The cutter of a noodle machine hangs from a fork and is flipped by hand through 180° for loading; this pin is its hinge. The fork is 29 mm wide with a 4 mm hole through both cheeks, and a plastic stem 18.8 mm wide with the same bore turns between them. Each cut loads the pin with about 380 N, 150 times a minute, it is washed daily and runs without grease, and it must come out with simple tools when the stem is replaced. Yearly need: 500.

Washing without grease calls for stainless, and a small headed pin is a quick job on the lathe. I turn it from 17-4PH bar, bought in condition H1150: it cuts more slowly than 303, but needs no heat treatment afterwards.

The shank is 3.95 mm, which leaves 0.05 mm play in the 4 mm holes. A head 7 mm across and 1.5 mm thick stops it on one side. On the other, a 3.2 mm groove takes a standard E-clip that a screwdriver removes. The groove starts 29.2 mm under the head, so the fork has 0.2 mm of end play. A 0.4 mm chamfer leads the pin in.

Bending governs. With the load spread over the stem and carried at the cheeks' middles, the moment is about 1.4 N m, or 230 MPa. That is above the yield of soft 303, about 205 MPa. The load really gathers near the cheeks, which lowers the stress, but I can't say by how much, so soft 303 is too weak as reckoned. 17-4PH in condition H1150 yields at about 725 MPa, three times the stress. The pin still has to be tested.

CAD program (build123d, mm):

```python
"""Hinge pin, turned from 17-4PH stainless bar in condition H1150."""

from build123d import *

FORK_W = 29
HINGE_D, HINGE_PLAY, HINGE_HEAD, CLIP = 4, 0.05, (7, 1.5), (3.2, 0.6)  # DIN 6799 3.2
UP = (Align.CENTER, Align.CENTER, Align.MIN)
DOWN = (Align.CENTER, Align.CENTER, Align.MAX)
HINGE_GROOVE, HINGE_L = FORK_W + 0.2, FORK_W + 2.5

with BuildPart() as pin:
    Cylinder(HINGE_HEAD[0] / 2, HINGE_HEAD[1], align=DOWN)
    Cylinder((HINGE_D - HINGE_PLAY) / 2, HINGE_L, align=UP)
    chamfer(pin.edges().sort_by(Axis.Z)[-1], 0.4)
    with BuildSketch(Plane.XY.offset(HINGE_GROOVE)):
        Circle(HINGE_D)
        Circle(CLIP[0] / 2, mode=Mode.SUBTRACT)
    extrude(amount=CLIP[1] + 0.05, mode=Mode.SUBTRACT)

result = pin.part
```
